- Dead weight that keeps a free-standing palletizing cell from tipping. Four pieces hang in two stacks of two, one stack under each side of the base.
- Each piece must weigh at least 50 kg.
- Datum: the midpoint between two M12 threads in the underside of a 20 mm steel bed plate. The threads are 660 mm apart along the base, and the bed's underside is 133 mm above the floor.
- Room across: a frame rail 75 mm to one side, a sheet cover 78 mm to the other.
- Room along: levelling feet begin 510 mm from the datum at each end.
- At least 20 mm must stay free between the floor and the lowest bolt head.
- Load: its own weight, and jolts when the arm stops.
- Dry hall, with floors that get wet.
- 160 a year.

The room under the bed is long, narrow and low, so I want the densest cheap material in one plain block. S235 plate of 990 x 140 x 50 mm weighs 54 kg. It leaves 5 mm to the rail, 8 mm to the cover and 15 mm to each foot.

Two plates make a 100 mm stack, whose underside is 33 mm above the floor. A washer and an M12 head take 10 mm of that, so about 23 mm stays free.

At 50 mm thick the outline is flame cut, with 8 mm corner radii. Nothing locates on the edges, so the rough cut is good enough. Two 13.5 mm holes, 660 mm apart, are drilled through, so one long bolt at each end carries both plates: 109 kg on two bolts is 535 N each, little for M12. Powder coating keeps rust off.

The model, in FreeCAD:

```python
"""Ballast plate. Y runs along the base, and z = 0 is the plate's underside: the datum under the bed is at z = 50 for an upper plate, and at z = 100 for a lower one."""

import FreeCAD as App
import Part
from FreeCAD import Vector

CLEAR = {3: 3.4, 4: 4.5, 5: 5.5, 6: 6.6, 8: 9, 10: 11, 12: 13.5, 16: 17.5}
BALLAST = (140, 990, 50)
BALLAST_BOLT_Y = 330


def rounded_slab(length, width, radius, z0, z1):
    slab = Part.makeBox(length, width, z1 - z0, Vector(-length / 2, -width / 2, z0))
    corners = [e for e in slab.Edges if e.BoundBox.ZLength > (z1 - z0) / 2]
    return slab.makeFillet(radius, corners)


def ballast_holes():
    return [Part.makeCylinder(CLEAR[12] / 2, BALLAST[2] + 2, Vector(0, y, -1))
            for y in (BALLAST_BOLT_Y, -BALLAST_BOLT_Y)]


def make_ballast():
    ballast = rounded_slab(*BALLAST[:2], 8, 0, BALLAST[2])
    for hole in ballast_holes():
        ballast = ballast.cut(hole)
    return ballast


result = make_ballast()
Part.show(result)
```
